- Carries heat from a controller chip to the metal cover of a closed camera.
- Chip: 10 x 10 mm, flat top, 0.4 W.
- Cover: a flat metal end, cross-shaped, stands 2.4 mm above the chip and overlaps it by about 58 mm².
- Temperature drop across the gap: 10 K at most.
- The gap varies a little from camera to camera, and contact must never be lost. The squeeze may be 10 to 25%.
- The chip's board also carries an image sensor, so the push must stay gentle and nothing may give off vapour that fogs glass.
- Placed by hand before the cover closes.
- 5,000 a year.

Grease can't bridge 2.4 mm, and a metal block would press hard or not touch at all. A soft gap filler does both jobs. It is a filled acrylic elastomer of 3 W/mK, because silicone types give off vapour that would settle on the sensor.

At 3 mm thick it is squeezed by 20%. It keeps contact until the gap grows by 0.6 mm, and stays within 25% down to a gap of 2.25 mm. Through 58 mm² the resistance is 2.4 mm/(3 W/mK x 58 mm²), or about 14 K/W, so 0.4 W costs 6 K.

The outline is the chip's own, 10 x 10 mm, so it is placed by eye, edge to edge. Its own tack holds it there while the cover comes down. Corners of R1 leave the steel-rule die cleanly.

CAD program (CadQuery, mm):

```python
"""Thermal pad."""

import cadquery as cq

SOFT_R = 1
CHIP = (10, 10, 1.2)
PAD_T = 3


def slab(length, width, thickness, corner=0):
    piece = cq.Workplane("XY").box(length, width, thickness, centered=(True, True, False))
    if corner:
        piece = piece.edges("|Z").fillet(corner)
    return piece


result = slab(*CHIP[:2], PAD_T, SOFT_R)
```
